- Closes the rear of a small dial indicator against workshop dust; the gauge may also lie on it.
- Sits on the flat rear face of a ring-shaped case: outside 37.4 mm with a 0.2 mm chamfer, bore 28 mm with a sharp edge.
- Two screw pockets in that face, open to the bore, reach out to radius 17.5 and must be covered.
- Three M1.6 countersunk screws, heads 3 mm across, go into the case at radius 15.6, at 90°, 210° and 330°. Nothing may stand proud of the rear.
- Inside, screw heads come within 0.6 mm of the case's rear face, out to radius 12.4.
- The whole gauge may be 24 mm deep; this part should take no more than 2 mm of that behind the case.
- 20,000 a year; no load beyond its screws and handling.

With no real load and 20,000 a year, a moulded ABS disc does the job: 1.4 mm thick, with 2° of draft on its edge.

Its 36.2 mm diameter covers the pockets, which end at 35 mm, and stays inside the case's chamfer. A lip 1 mm thick and 0.8 mm high enters the bore, so dust has to turn a corner. The lip's outside is 27.5 mm, 0.25 mm clear of the bore all round. That gap is as wide as the fillet at the lip's root, so the fillet does not ride on the bore's sharp edge. The lip's inside, at radius 12.75, passes outside the screw heads.

The countersinks open to 3.7 mm for 3 mm heads. A standard M1.6 head is up to 1 mm high: a 0.7 mm cone, then a straight rim of 0.3 mm. In a 3.2 mm countersink the cone would end 0.1 mm below the surface, so the rim would stand up to 0.2 mm proud of the rear, on which the gauge may lie. At 3.7 mm even the highest heads are 0.05 mm below the surface. Round the 1.8 mm hole 0.45 mm of the disc's thickness then remains, against 0.7 mm with the smaller countersink.

The model, in CadQuery:

```python
"""Back. Its outer face is at z = 0, the case's rear face at z = 1.4, and the lip points up into the bore."""

from math import cos, radians, sin
import cadquery as cq


def polar(r, angle, centre=(0, 0)):
    return centre[0] + r * cos(radians(angle)), centre[1] + r * sin(radians(angle))


SCREW_HOLE = 1.8
CASE_BORE = 28
BACK_D, BACK_T, LIP_H, LIP_T, LIP_ROOT = 36.2, 1.4, 0.8, 1, 0.25
BACK_HEAD_D = 3
BACK_SCREWS = [polar(15.6, angle) for angle in (90, 210, 330)]

# "YX" faces down, so the disc narrows towards z = 0
back = (
    cq.Workplane("YX", origin=(0, 0, BACK_T))
    .circle(BACK_D / 2)
    .extrude(BACK_T, taper=2)
    .faces("<Z")
    .edges()
    .fillet(0.3)
)

# dust lip
lip = (
    cq.Workplane("XY", origin=(0, 0, BACK_T))
    .circle(CASE_BORE / 2 - LIP_ROOT)
    .circle(CASE_BORE / 2 - LIP_ROOT - LIP_T)
    .extrude(LIP_H)
)
lip_root = cq.selectors.BoxSelector(
    (-CASE_BORE / 2, -CASE_BORE / 2, BACK_T - 0.1),
    (CASE_BORE / 2, CASE_BORE / 2, BACK_T + 0.1),
    boundingbox=True,
)
back = back.union(lip).edges(lip_root).fillet(LIP_ROOT)

# screw holes, countersunk from below; x and y swap on "YX"
back = (
    back.copyWorkplane(cq.Workplane("YX"))
    .pushPoints([(y, x) for x, y in BACK_SCREWS])
    .cskHole(SCREW_HOLE, BACK_HEAD_D + 0.7, 90)  # sinks the head's straight rim too
)

result = back
```
